Air pressure in a collision sensor is turned into a switch signal by this small moving part. Distances run from the cylinder's mouth, where the air enters.

- Cylinder: 8 H6, honed, floor at 6.3. The floor is 1 mm thick, with a central slot of 3.6 by 5.2 mm into the switch's cavity.
- A circlip's inner face at 1.4 is the rest stop; stroke 0.9 mm.
- Return spring, 6.2 mm outside, between this part and the floor: 3.7 mm long at rest, 2 N there and 2.4 N after the stroke.
- An M2 adjusting screw, 4 mm long, sits in the end towards the switch. It is turned in place, so this part must not turn with it. At rest this part stays out of the cavity.
- The switch needs 1.4 N, and must close below 0.9 bar and release without sticking.
- Air up to 6.2 bar comes through a 1 mm orifice, so little may slip past.
- 600 a year.

Friction is the enemy: only about 2 N drives the part back, so it gets no sliding seal. Turned brass of 7.97 h7 runs in the 8 H6 bore with 0.03 to 0.054 mm of play, which keeps the leakage small. Its 50 mm² needs (2.4 + 1.4) N / 50 mm² = 0.76 bar to close the switch.

Once under air, the lapped rim of the front lands on the cylinder's floor outside the slot and shuts off most of what slips past. A length of 4 mm gives the 0.9 mm stroke. The spring sits in a well 2.8 mm deep and 6.6 mm wide, inside that rim.

A 4.4 mm stem with flats 3.4 mm apart runs in the slot and stops the piston from turning. It ends flush with the cavity wall at rest. The M2 hole is blind, with 1.1 mm of brass behind it, so no air passes the thread.

Fit, rim and stem are turned in one chucking; well and flats are milled.

CAD program (build123d, mm):

```python
"""Sensor piston. The face that the air pushes lies on z = 0, and z runs towards the switch.

CAVITY_X, CLIP_X and PISTON_X count from the cylinder's mouth, negative towards the switch.
"""

from build123d import *

LEAD = 0.3  # the flats start this far below the rim
BREAK = 0.2  # chamfers on the rim and the stem's end; the cut for the flats also overruns the stem by it
CAVITY_X = -7.3
CLIP_X = -0.6
CLIP_T = 0.8
PISTON_D, PISTON_L = 7.97, 4  # a close fit: what slips past must stay well under what the inlet's orifice feeds
PISTON_WELL_D, PISTON_WELL_DEPTH = 6.6, 2.8  # holds its spring
PISTON_STEM_D, PISTON_FLATS = 4.4, 3.4  # the flats hold it while the trip screw is turned
PISTON_THREAD, PISTON_DRILL = 4.2, 4.8  # blind, so that no air passes the thread
TRIP_SCREW_D = 2
PITCH = {2: 0.4, 2.5: 0.45, 3: 0.5}
PISTON_X = CLIP_X - CLIP_T  # its air side, at rest
PISTON_STEM_L = PISTON_X - CAVITY_X  # over all: at rest the stem ends flush with the cavity's wall


def tap_drill(d):
    return round(d - PITCH[d], 2)


def half_section(points):
    """A turned part's half section from (radius, height) corners."""
    with BuildSketch(Plane.XZ) as section:
        Polygon(*points, align=None)
    return section.sketch


r, stem, floor = PISTON_D / 2, PISTON_STEM_D / 2, PISTON_L - PISTON_WELL_DEPTH
with BuildPart() as piston:
    revolve(half_section([
        (0, 0), (r, 0), (r, PISTON_L - BREAK), (r - BREAK, PISTON_L), (PISTON_WELL_D / 2, PISTON_L), (PISTON_WELL_D / 2, floor), (stem, floor),
        (stem, PISTON_STEM_L - BREAK), (stem - BREAK, PISTON_STEM_L), (0, PISTON_STEM_L)]), Axis.Z)
    with BuildSketch(Plane.XY.offset(PISTON_L - LEAD)):
        Circle(stem + BREAK)
        Rectangle(PISTON_FLATS, PISTON_D, mode=Mode.SUBTRACT)
    extrude(amount=PISTON_STEM_L, mode=Mode.SUBTRACT)
    with Locations((0, 0, PISTON_STEM_L)):
        Hole(TRIP_SCREW_D / 2, PISTON_THREAD)
        Hole(tap_drill(TRIP_SCREW_D) / 2, PISTON_DRILL)

result = piston.part
```
